Cools the power transistors on the underside of a drone's motor controller. Datum: board centre, y along the flight direction.

- Twelve transistors, each 6 mm in x and 5 mm in y, centred at (±13.9, ±2.9), (±13.9, ±8.6) and (±8.6, ±15). All must be covered.
- Between their faces and the deck below there is 4.4 mm.
- Four rubber grommets, 6 mm across, at (±15.25, ±15.25) carry the board and must stay free.
- Under each grommet an M3 nut stands on the deck, 2.4 mm high and 6.35 mm over its corners. It must stay free too.
- The board loses about 19 W with all motors at rated current, in air up to 40 °C. The airstream runs along y.
- The transistors' faces are not perfectly level, and the board vibrates.
- 2,000 a year.

There is little height, so the area has to come from many low fins. An extrusion in 6063-T6 gives them cheaply: 12 fins, 1 mm thick and 2 mm high, at 3 mm pitch on a 1.2 mm base. They run along the airstream and, with their edges rounded to 0.4 mm, give about 2.2 times the area of a flat plate.

The profile is 34 mm wide and sawn to 35 mm, which just covers the outermost transistors. The corners are notched from 11.6 mm outward, leaving a cross that clears the grommets by 0.65 mm and the nuts by at least 0.47 mm.

The sink is 3.2 mm high. Soft adhesive pads of 0.5 mm take up uneven transistor faces and hold it without screws. That leaves 0.7 mm above the deck, so it can move with the board.

The part in FreeCAD (millimetres):

```python
"""Heat sink, drawn fins up. Turned over about x, it hangs under the speed controller with its fins along the airstream; its notches clear the grommets"""

import math
import FreeCAD as App
import Part
from FreeCAD import Vector

CORNERS = [(1, -1), (-1, -1), (-1, 1), (1, 1)]  # signs of x and y
SINK_L, SINK_BASE, SINK_FINS, SINK_FIN_T, SINK_FIN_H, SINK_PITCH, SINK_NOTCH, SINK_NOTCH_R = 35, 1.2, 12, 1, 2, 3, 11.6, 3.3
SINK_W = (SINK_FINS - 1) * SINK_PITCH + SINK_FIN_T


def four(x, y):
    return [(side * x, end * y) for side, end in CORNERS]


def rounded(corners):
    """The face inside square corners (x, y, radius)."""
    points = [Vector(x, y, 0) for x, y, radius in corners]
    arcs = []
    for i, (x, y, radius) in enumerate(corners):
        p = points[i]
        before = (points[i - 1] - p).normalize()
        after = (points[(i + 1) % len(points)] - p).normalize()
        middle = p + (before + after) * (radius * (1 - math.sqrt(0.5)))
        arcs.append((p + before * radius, middle, p + after * radius))
    edges = []
    for i, (start, middle, end) in enumerate(arcs):
        if corners[i][2]:
            edges.append(Part.Arc(start, middle, end).toShape())
        edges.append(Part.LineSegment(end, arcs[(i + 1) % len(arcs)][0]).toShape())
    return Part.Face(Part.Wire(edges))


def sink_section():
    """Corners (x, z, radius) of the finned profile; its flat back is z = 0."""
    top, corners = SINK_BASE + SINK_FIN_H, []
    for k in range(SINK_FINS):
        x = k * SINK_PITCH - SINK_W / 2
        corners += [(x, SINK_BASE, 0.4), (x, top, 0.4), (x + SINK_FIN_T, top, 0.4), (x + SINK_FIN_T, SINK_BASE, 0.4)]
    return [(-SINK_W / 2, 0, 0), *corners[1:-1], (SINK_W / 2, 0, 0)]


section = rounded(sink_section())
section.rotate(Vector(0, 0, 0), Vector(1, 0, 0), 90)
section.translate(Vector(0, -SINK_L / 2, 0))
sink = section.extrude(Vector(0, SINK_L, 0))

half = SINK_W / 4
notch = rounded([(x, y, SINK_NOTCH_R) for x, y in four(half, half)])
notch = notch.extrude(Vector(0, 0, SINK_BASE + SINK_FIN_H))
for x, y in four(SINK_NOTCH + SINK_W / 4, SINK_NOTCH + SINK_W / 4):
    sink = sink.cut(notch.translated(Vector(x, y, 0)))

result = sink.removeSplitter()
Part.show(result)
```
